Design the rail that guides the top edges of four sliding glass panes and hangs under a roof beam. From its centreline the panes, 10 mm thick, run at 9.5 and 28.5 mm to each side. From its lower edge, a pane's top stands 25 to 44 mm up, rises to 52 mm while a panel is lifted in, and comes to 54 mm when the beam sags. Brush strip seals both faces of every pane; its backing is 6.7 x 0.8 mm and its whole height 4.75 mm. Wind pushes each 820 mm pane against the rail with 345 N, either way. The room is 3,160 mm long, 90 mm deep and 65 mm high, outdoors. 5,000 a year.

The highest glass position, 54 mm, sets the depth: the rail is 58 mm high with a 2 mm top, so its channels are 56 mm deep.

Five hanging walls, 2 mm thick, end in heads with T-slots for the brushes. The slots are 7.2 x 1.3 mm, which leaves room for the powder coat. On the inner walls two slots lie back to back with a 1.2 mm web between them. The pile tips overlap each glass face by 0.85 mm, and the heads stand 1.5 mm clear of it.

The wind is 0.42 N per mm of rail. On a lever of 51 mm it bends an outer wall to about 32 MPa, which is light for 6063.

The section is open and extruded. Five holes in the second channel are countersunk from inside, so the screw heads stay clear of the glass.

CAD program (CadQuery, mm):

```python
"""Top rail, the way up it hangs. z = 0 is the middle of the heads, 5 mm above the rail's lower edge."""

import cadquery as cq

PANELS = 4
LENGTH = 3160
PITCH, RAIL_W, RAIL_T = 19, 79, 2
TRACKS = [(i - (PANELS - 1) / 2) * PITCH for i in range(PANELS)]
FIXINGS, FIXING_END, FIXING_D, FIXING_SINK = 5, 100, 5, 8.2  # for 4 mm countersunk screws into the building, with heads of 8
FIXING_X = [(LENGTH - 2 * FIXING_END) * (i / (FIXINGS - 1) - 0.5) for i in range(FIXINGS)]
TOP_H, HEAD_W, HEAD_H, HEAD_WEB = 58, 6, 10, 1.2
SLOT_W, SLOT_T, SLOT_MOUTH = 7.2, 1.3, 4  # T-slot for 6.7 mm backing
TOP_Z = TOP_H - HEAD_H / 2


def section():
    """The plane of the rail's section, at its low end along x."""
    return cq.Workplane("YZ", origin=(-LENGTH / 2, 0, 0))


# heads, trimmed to the width of the rail
heads = section().rarray(PITCH, 1, PANELS + 1, 1).rect(HEAD_W, HEAD_H).extrude(LENGTH).edges("|X").fillet(0.6)
envelope = (
    section()
    .center(0, TOP_Z - TOP_H / 2)
    .rect(RAIL_W, TOP_H)
    .extrude(LENGTH)
    .edges("|X")
    .fillet(0.6)
)

# top plate, inner webs and outer walls
top = section().center(0, TOP_Z - RAIL_T / 2).rect(RAIL_W, RAIL_T).extrude(LENGTH)
webs = section().rarray(PITCH, 1, PANELS - 1, 1).rect(RAIL_T, TOP_Z, centered=(True, False)).extrude(LENGTH)
walls = section().rarray(RAIL_W - RAIL_T, 1, 2, 1).rect(RAIL_T, TOP_Z, centered=(True, False)).extrude(LENGTH)

# T-slots in the heads
mouths = section().pushPoints([(y, 0) for y in TRACKS]).rect(PITCH - HEAD_WEB, SLOT_MOUTH).extrude(LENGTH)
slot_y = (PITCH - HEAD_WEB - SLOT_T) / 2
slots = (
    section()
    .pushPoints([(y + side * slot_y, 0) for y in TRACKS for side in (-1, 1)])
    .rect(SLOT_T, SLOT_W)
    .extrude(LENGTH)
)

rail = heads.intersect(envelope).union(top).union(webs).union(walls).cut(mouths).cut(slots)

# fixings, countersunk from below the top plate
underside = cq.Plane(origin=(0, TRACKS[1], TOP_Z - RAIL_T), xDir=(1, 0, 0), normal=(0, 0, -1))
rail = (
    rail.copyWorkplane(cq.Workplane(underside))
    .pushPoints([(x, 0) for x in FIXING_X])
    .cskHole(FIXING_D, FIXING_SINK, 90, depth=RAIL_T)
)

result = rail
```
